Three of the four ports on each vacuum cabinet are normally unused and must be closed tightly. That makes 9,000 closures a year. A technician takes them out with a spanner when the hoses move to another port.

Measured inward from the port's face, there is first a recess 16.3 mm across and 3 mm deep, then a 14.4 mm bore to 6 mm, then a G1/4 thread to 28.5 mm. The face itself is about 20 mm across. An O-ring 14 x 1.5 goes in the recess and should be squeezed radially by 10 to 25%.

The chamber behind is pumped to about 1 mbar for up to 72 hours, at 5 to 40 °C, which pulls the closure inward with about 20 N. Only vapour from drying samples reaches it.

The O-ring does the sealing, so the neck under it matters most. It is 14 mm across, drafted slightly, and squeezes the ring by about 22% against the recess. No parting line may cross it: a one-piece sleeve forms thread and neck together and then unscrews.

The stud is 26 mm long and engages about 19 mm of thread, ample for a plastic thread that is undone now and then. A 6.5 mm bore from the inner end keeps the stud's wall near 3.3 mm, and 3 mm of solid head closes it.

The head is a hexagon, 22 mm across flats and 4 mm high. It covers the port's face, lands on it and takes a common spanner. PP costs little and doesn't mind the vapour.

The model, in FreeCAD:

```python
"""Port plug."""

import math

import FreeCAD as App
import Part
from FreeCAD import Vector

DRAFT, FINE_DRAFT = 1, 0.6
RIB = 3
G14_D = 13.16
NECK_D = 14
NECK_L = 5
STUD_L = 26
STUD_BORE = 6.5
PLUG_AF = 22
PLUG_H = 4


def rise(length, angle):
    return length * math.tan(math.radians(angle))


def turned(points):
    """A solid of revolution about z from its half section (radius, z)."""
    outline = [Vector(r, 0, z) for r, z in points]
    profile = Part.Face(Part.makePolygon(outline + outline[:1]))
    return profile.revolve(Vector(0, 0, 0), Vector(0, 0, 1), 360)


STUD = [(0, -STUD_L), (G14_D / 2 - 1, -STUD_L), (G14_D / 2, 1 - STUD_L), (G14_D / 2, -NECK_L), (NECK_D / 2 - rise(NECK_L, FINE_DRAFT), 1.2 - NECK_L)]


def stud_bore(end):
    return turned([(0, -STUD_L), (STUD_BORE / 2, -STUD_L), (STUD_BORE / 2 - 0.3, end), (0, end)])


def hexagon(flats, z):
    radius = flats / 2 / math.cos(math.radians(30))
    angles = [math.radians(30 + 60 * i) for i in range(6)]
    corners = [Vector(radius * math.cos(a), radius * math.sin(a), z) for a in angles]
    return Part.makePolygon(corners + corners[:1])


def hexagon_head(flats, height):
    top_flats = flats - 2 * rise(height, DRAFT)
    head = Part.makeLoft([hexagon(flats, 0), hexagon(top_flats, height)], True, True)
    return head.common(Part.makeCone(flats, flats / 2 - 0.5, height))


plug = turned([*STUD, (NECK_D / 2, 0), (0, 0)]).fuse(hexagon_head(PLUG_AF, PLUG_H))
plug = plug.cut(stud_bore(PLUG_H - RIB))

result = plug.removeSplitter()
Part.show(result)
```
